Between a gripper's motor and its housing sits the part that holds the lead screw's bearing in line with the motor. Take the motor's face as zero. The motor has a 22 mm pilot, 2 mm high, and four M3 threads on a 31 mm square. A coupling turns above it, 20 mm across up to 6.3 mm and 16 mm from there to the bearing. The bearing, 10 × 19 × 7 mm, stands from 11 to 18 mm and passes up to 490 N either way. The housing is bored 57 mm round this part, and offers a deck at 7 mm, a 32 mm bore above it and three M3 screws 25.3 mm out along radii 120° apart, one 5.3 mm aside. Along that radius a 2 mm hand key must reach the coupling at 3.5 mm and swing. Two 5 mm guide rods stand 18.5 mm out, square to it. Seen from above and counted anticlockwise from the screw before the one aside, the rods stand at 30° and 210°, and the motor's square is turned by 30°. A 3 mm dowel, 5.3 mm to the key's other side, sets the part's angle in the housing. A retainer holds the bearing down with three M2.5 screws, 12.5 mm out on the 120° radii. On its way up into the housing the part must pass a light pipe that ends 22.25 mm out at 300°, and the connector's wires at 210°. 300 a year.

Everything here shares one axis, so one piece should carry all the fits. I mill it from 6061, with the bearing seat, the rods' holes and the ends that centre in the housing cut in one set-up, and the motor's recess from the other side.

The base is a 2.5 mm disc. Ribs and pads rise from it to the deck at 7 mm, and the rods are pressed in over that full height. The boss is 25 mm across, which leaves 3 mm round the bearing. Three short ribs on it reach a 31.96 mm circle and centre the plate in the 32 mm bore. The boss ends at 17.85 mm, so the outer ring stands proud and can be clamped from above.

Below, a 22.05 mm recess fits the pilot and houses the coupling. The rib over the hand key is 17 mm wide, with a tunnel 4.8 mm wide and 5 mm high that flares both ways. Its screw stands 5.3 mm to one side of that tunnel's middle.

CAD program (FreeCAD, mm):

```python
"""Motor plate."""

import math
import FreeCAD as App
import Part
from FreeCAD import Vector

LEAD_IN = 0.3  # on bores, spigots and shaft ends
BEARING_FIT = 0.01  # seats are so much under their rings (N7), and journals too (g6); shoulders take the thrust, not the fit
CLEAR = {2.5: 2.9, 3: 3.4, 4: 4.5, 6: 6.6}  # clearance holes
FLUTES = (0, 120, 240)
PORT_AT = 210
LAMP_AT = 300
DECK_Z = 62
PILOT_D = 32
PLATE_SCREW_R = 25.3
WELL_W = 6.6
RELEASE_AT = FLUTES[1]
RELEASE_W, RELEASE_H, RELEASE_L, RELEASE_SWING = 4.8, 5, 36, 11  # the key's way under the motor plate
RELEASE_ASIDE, RELEASE_RIB_W = 5.3, 17  # that rib's screw stands to one side of it, and the plate's dowel to the other
MOTOR_Z, MOTOR_AT = 55, 30
MOTOR_HOLES = 31
MOTOR_PILOT = 22
SCREW_BEARING = (10, 19, 7, 12.9, 13.4)  # 3800, two rows in angular contact: its 1.4 kN static rating bears the screw's 490 N either way
SCREW_SEAT_D = SCREW_BEARING[1] - BEARING_FIT
PLATE_T, PLATE_R, PLATE_BOSS_D, PLATE_RIB_W, PLATE_BLEND = 2.5, 28.3, 25, 8, 2.5
PLATE_FLAT = 21.5  # passes the light pipe when the drive goes in or comes out
PLATE_NOTCH_R, PLATE_NOTCH_D = 24, 14  # and this the connector's wires
PLATE_RIB_H = DECK_Z - MOTOR_Z
PLATE_SEAT, PLATE_SHOULDER_D = 11, 16.8
PLATE_RECESS_D, PLATE_RECESS_H = MOTOR_PILOT + 0.05, 6.8  # centres the motor, and houses the coupling
BEARING_TOP = PLATE_SEAT + SCREW_BEARING[2]
PLATE_H = BEARING_TOP - 0.15  # the outer ring stands proud even at its least width, so the retainer clamps it
RETAINER_SCREW_R = 12.5
RETAINER_TAP = 7
PLATE_DOWEL_D = 3
DOWEL_FIT = 0.02
SPIGOT_PLAY = 0.04
RODS = (210, 30)
ROD_R = 18.5
ROD_BORE = 5
ROD_PLAY = 0.01
ROD_TIGHT = 0.02
ROD_D = ROD_BORE - ROD_PLAY
ROD_EYE_D = 10


def beside(azimuth, r, across, z=0):
    """A point that lies to the left of a radius."""
    return App.Rotation(Vector(0, 0, 1), azimuth).multVec(Vector(r, across, z))


PLATE_SCREWS = [beside(azimuth, PLATE_SCREW_R, RELEASE_ASIDE if azimuth == RELEASE_AT else 0) for azimuth in FLUTES]
PLATE_DOWEL = beside(RELEASE_AT, PLATE_SCREW_R, -RELEASE_ASIDE)


def turned(shape, azimuth):
    return shape.rotated(Vector(0, 0, 0), Vector(0, 0, 1), azimuth)


def rims(part, d, *levels):
    """The circular edges of that diameter about Z, at those heights."""
    return [e for e in part.Edges if isinstance(e.Curve, Part.Circle) and abs(e.Curve.Radius - d / 2) < 1e-4
            and e.BoundBox.ZLength < 0.01 and any(abs(e.CenterOfMass.z - z) < 1e-4 for z in levels)]


def motor_holes(d, height, turn=0):
    return [Part.makeCylinder(d / 2, height, beside(turn + 45 + 90 * i, MOTOR_HOLES / math.sqrt(2), 0)) for i in range(4)]


def rib(azimuth, width, height):
    return turned(Part.makeBox(PLATE_R + 1, width, height, Vector(0, -width / 2, 0)), azimuth)


def plate_outline():
    disc = turned(Part.makeCylinder(PLATE_R, PLATE_T), LAMP_AT)  # its seam goes with the flat
    flat = turned(Part.makeBox(PLATE_R, 2 * PLATE_R, PLATE_T, Vector(PLATE_FLAT, -PLATE_R, 0)), LAMP_AT)
    notch = Part.makeCylinder(PLATE_NOTCH_D / 2, PLATE_T, beside(PORT_AT, PLATE_NOTCH_R + PLATE_NOTCH_D / 2, 0))
    return disc.cut([flat, notch])


def plate_boss(reach):
    """The bearing boss with its three ribs, cut round at that radius."""
    boss = Part.makeCylinder(PLATE_BOSS_D / 2, PLATE_H)
    boss = boss.fuse([rib(azimuth, PLATE_RIB_W, PLATE_H) for azimuth in FLUTES]).removeSplitter()
    corners = [e for e in boss.Edges if e.BoundBox.ZLength > PLATE_H / 2
               and math.hypot(e.CenterOfMass.x, e.CenterOfMass.y) < PILOT_D / 2]
    boss = boss.makeFillet(PLATE_BLEND, corners)
    return boss.common(turned(Part.makeCylinder(reach, PLATE_H), 60))  # seam between two ribs


def rod_pads():
    r = ROD_EYE_D / 2
    a, b = Vector(-ROD_R, -r, 0), Vector(ROD_R, -r, 0)
    c, d = Vector(ROD_R, r, 0), Vector(-ROD_R, r, 0)
    slot = Part.Wire([
        Part.LineSegment(a, b).toShape(),
        Part.Arc(b, Vector(ROD_R + r, 0, 0), c).toShape(),
        Part.LineSegment(c, d).toShape(),
        Part.Arc(d, Vector(-ROD_R - r, 0, 0), a).toShape(),
    ])
    return turned(Part.Face(slot).extrude(Vector(0, 0, PLATE_RIB_H)), RODS[0])


def plate_ribs():
    """What rises to the deck's height: three ribs that bear on it, the wide one over the hand release, and a pad for each rod, above which the housing is open."""
    ribs = Part.makeCylinder(PLATE_BOSS_D / 2, PLATE_RIB_H)
    ribs = ribs.fuse([rib(azimuth, RELEASE_RIB_W if azimuth == RELEASE_AT else PLATE_RIB_W, PLATE_RIB_H) for azimuth in FLUTES] + [rod_pads()])
    ribs = ribs.removeSplitter()
    foot = [f for f in ribs.Faces if f.BoundBox.ZMax < 0.01][0]
    outline = foot.OuterWire.makeOffset2D(PLATE_BLEND)  # out and in again blends every inside corner
    outline = outline.makeOffset2D(-PLATE_BLEND)
    ribs = Part.Face(outline.Wires[0]).extrude(Vector(0, 0, PLATE_RIB_H))
    ribs = ribs.common(turned(Part.makeCylinder(PLATE_R, PLATE_RIB_H), LAMP_AT))
    return ribs.cut(motor_holes(WELL_W, PLATE_RIB_H, MOTOR_AT))  # room for the motor's screws


def release_way():
    """Narrow between the screw and the dowel, and wider each way from there, so that the key can swing."""
    ways = []
    for swing in (-RELEASE_SWING, 0, RELEASE_SWING):
        way = Part.makeBox(RELEASE_L, RELEASE_W, RELEASE_H, Vector(-RELEASE_L / 2, -RELEASE_W / 2, 0))
        ways.append(turned(way, RELEASE_AT + swing).translated(beside(RELEASE_AT, PLATE_SCREW_R, 0)))
    return ways[0].fuse(ways[1:]).removeSplitter()


plate = plate_outline().fuse(plate_ribs()).removeSplitter()
plate = plate.fuse(plate_boss((PILOT_D - SPIGOT_PLAY) / 2)).removeSplitter()

holes = motor_holes(CLEAR[3], PLATE_H, MOTOR_AT)
holes += [Part.makeCylinder(2.5 / 2, RETAINER_TAP, beside(azimuth, RETAINER_SCREW_R, 0, PLATE_H - RETAINER_TAP)) for azimuth in FLUTES]
holes += [Part.makeCylinder(3 / 2, PLATE_H, p) for p in PLATE_SCREWS]
holes.append(Part.makeCylinder((PLATE_DOWEL_D - DOWEL_FIT) / 2, PLATE_H, PLATE_DOWEL))
holes += [Part.makeCylinder((ROD_D - ROD_TIGHT) / 2, PLATE_H, beside(azimuth, ROD_R, 0)) for azimuth in RODS]

plate = plate.cut(Part.makeCylinder(PLATE_RECESS_D / 2, PLATE_RECESS_H))
plate = plate.cut(Part.makeCylinder(PLATE_SHOULDER_D / 2, PLATE_H))
plate = plate.cut(Part.makeCylinder(SCREW_SEAT_D / 2, PLATE_H - PLATE_SEAT, Vector(0, 0, PLATE_SEAT)))
plate = plate.cut(holes).removeSplitter()

plate = plate.makeChamfer(LEAD_IN, rims(plate, SCREW_SEAT_D, PLATE_H) + rims(plate, PILOT_D - SPIGOT_PLAY, PLATE_H) + rims(plate, PLATE_RECESS_D, 0) + rims(plate, ROD_D - ROD_TIGHT, PLATE_RIB_H))
plate = plate.cut(release_way()).removeSplitter()

result = plate
Part.show(result)
```
